- Carries a machine's door on a vertical axis and stops it at 90°.
- Datum: the side frame's outer face and front edge; heights from the lower of two M4 nuts in the frame. The nuts are 14 mm behind the edge and 40 mm apart.
- The axis is 19 mm outside the face and 13 mm in front of the edge.
- The door's hinge block ends at heights -31.9 and +47.3. A 4 mm shoulder screw, 6 mm under its head, turns in the bracket at each end.
- The block is 8 mm thick, centred on the axis, and reaches 21.5 mm inward from it.
- The shut door's rear plane is 5 mm behind the axis. The inner face of its front wall is 4 mm ahead of the axis, and its end wall lies 4 to 7 mm outside it.
- A side cover's front face is 4 mm ahead of the frame's edge. Its slot admits 4 mm of thickness on the frame, from height -50 to +66.
- The door weighs about 0.3 kg, centred 150 mm from the axis, with its handle 293 mm from it; opened many times a day.
- Splashes; 800 a year.

Two eyes must stay in line 80 mm apart, so both belong to one piece: 3 mm 304 sheet, laser-cut and bent. The eyes are drilled at 4.1 mm after bending, which takes the bends' errors out of their alignment.

The base lies flat on the frame inside the cover's slot, held by two screws. Its front is cut back between the tabs to make room for the block. Upper and lower tabs turn outward, 80 mm apart inside, which leaves the 79.2 mm block 0.8 mm of play. They end 1 mm ahead of the cover's front face.

The door's weight loads each eye with only 0.3 x 9.81 x 150/80 = 5.5 N, so handling, not weight, governs the thickness.

The bracket carries the door but has no stop of its own. A third flange could meet only the door's rim, about 6 mm behind the axis, so a 30 N push at the open door's handle would press it with 30 x 293/6 = 1465 N and pull each eye outward with about 750 N. The 11 x 3 mm strip that joins each tab to the base would then bend at 750 x 11.3/16.5 = 514 MPa, against a yield of 210 MPa; about 12 N would be enough to reach that.

The stop at 90° is therefore asked of the designer of the base cover, over which the open door stands: a post 42 mm tall on the cover's top, on the door's outer side and at least 100 mm in front of the axis. The same push loads the post with 30 x 293/100 = 88 N and each eye with (88 - 30)/2 = 29 N, which bends the strip at only 29 x 11.3/16.5 = 20 MPa. The post may give 1 mm at the most, because the door's rim, with the draft of its end wall, meets the tabs about 1° past 90°. The need for a stop is met only once the cover has this post. Until then the rim stops on the tabs, and a 30 N push at the handle bends each strip at 15 x (293 + 11.3)/16.5 = 277 MPa, over the yield.

The model, in FreeCAD:

```python
"""Hinge bracket, drawn where it stands in the machine: x runs outward, y to the rear, z up.

The frame's outer face is at x = 131, its front edge at y = 250 and the lower nut at z = 242.
"""

from math import sin, tan

import FreeCAD as App
import Part
from FreeCAD import Vector

BODY_FRONT = 246
DOOR_AXIS = (150, 237)
FRAME_X = 128
FRAME_T = 3
OUT_X = FRAME_X + FRAME_T

HINGE_SCREWS, HINGE_Z, HINGE_EAR = [(264, 242), (264, 282)], (210, 290), 17
HINGE_EYE = 4.1


def outline(points):
    """A flat face through corners (x, y, z) or (x, y, z, radius)."""
    corners = []
    for k, p in enumerate(points):
        here, before, after = (Vector(*q[:3]) for q in (p, points[k - 1], points[(k + 1) % len(points)]))
        if len(p) < 4:
            corners.append([here])
            continue
        a, b = (before - here).normalize(), (after - here).normalize()
        half = a.getAngle(b) / 2
        middle = (a + b).normalize()
        corners.append([here + a * (p[3] / tan(half)), here + middle * (p[3] / sin(half) - p[3]), here + b * (p[3] / tan(half))])
    edges = []
    for corner, following in zip(corners, corners[1:] + corners[:1]):
        if len(corner) == 3:
            edges.append(Part.Arc(*corner).toShape())
        edges.append(Part.LineSegment(corner[-1], following[0]).toShape())
    return Part.Face(Part.Wire(edges))


def slab(points, way):
    return outline(points).extrude(way)


def flange(root, way, width, leg, t):
    """A square flange. root: where the middle planes of sheet and flange cross, midway along the bend; leg: from there."""
    x, y, z = root
    y -= width / 2
    end = z - way * (1.5 * t + 0.5)
    inner, outer = z - way * t / 2, z + way * t / 2
    section = [
        (x + t / 2, y, end),
        (x + t / 2, y, inner, t),
        (x + leg, y, inner),
        (x + leg, y, outer),
        (x - t / 2, y, outer, 2 * t),
        (x - t / 2, y, end),
    ]
    return slab(section, Vector(0, width, 0))


t, (x, y), (low, high) = FRAME_T, DOOR_AXIS, HINGE_Z
front, back, root = y - 3.5, BODY_FRONT - 1, OUT_X + 2 * t + 0.2
throat = back + t + 0.3
edge = [
    (OUT_X, front, low - HINGE_EAR),
    (OUT_X, 272, low - HINGE_EAR, 3),
    (OUT_X, 272, high + HINGE_EAR, 3),
    (OUT_X, front, high + HINGE_EAR),
    (OUT_X, front, high + 2 * t),
    (OUT_X, throat, high + 2 * t),
    (OUT_X, throat, low - 2 * t),
    (OUT_X, front, low - 2 * t),
]

bracket = slab(edge, Vector(t, 0, 0))
for z, way in ((low - t / 2, 1), (high + t / 2, -1)):
    bottom = z - t / 2
    tab = [
        (root, front, bottom),
        (x + 3.5, front, bottom, 3.4),
        (x + 3.5, y + 3.5, bottom, 3.4),
        (x - 5, y + 3.5, bottom, 2),
        (x - 9, back, bottom, 2),
        (root, back, bottom),
    ]
    bracket = bracket.fuse(flange((OUT_X + t / 2, (front + back) / 2, z), way, back - front, 1.5 * t + 1, t))
    bracket = bracket.fuse(slab(tab, Vector(0, 0, t))).removeSplitter()

holes = [Part.makeCylinder(HINGE_EYE / 2, high - low + 2 * t, Vector(x, y, low - t))]
holes += [Part.makeCylinder(4.5 / 2, t, Vector(OUT_X, v, w), Vector(1, 0, 0)) for v, w in HINGE_SCREWS]
for hole in holes:
    bracket = bracket.cut(hole)

result = bracket.removeSplitter()
Part.show(result)
```
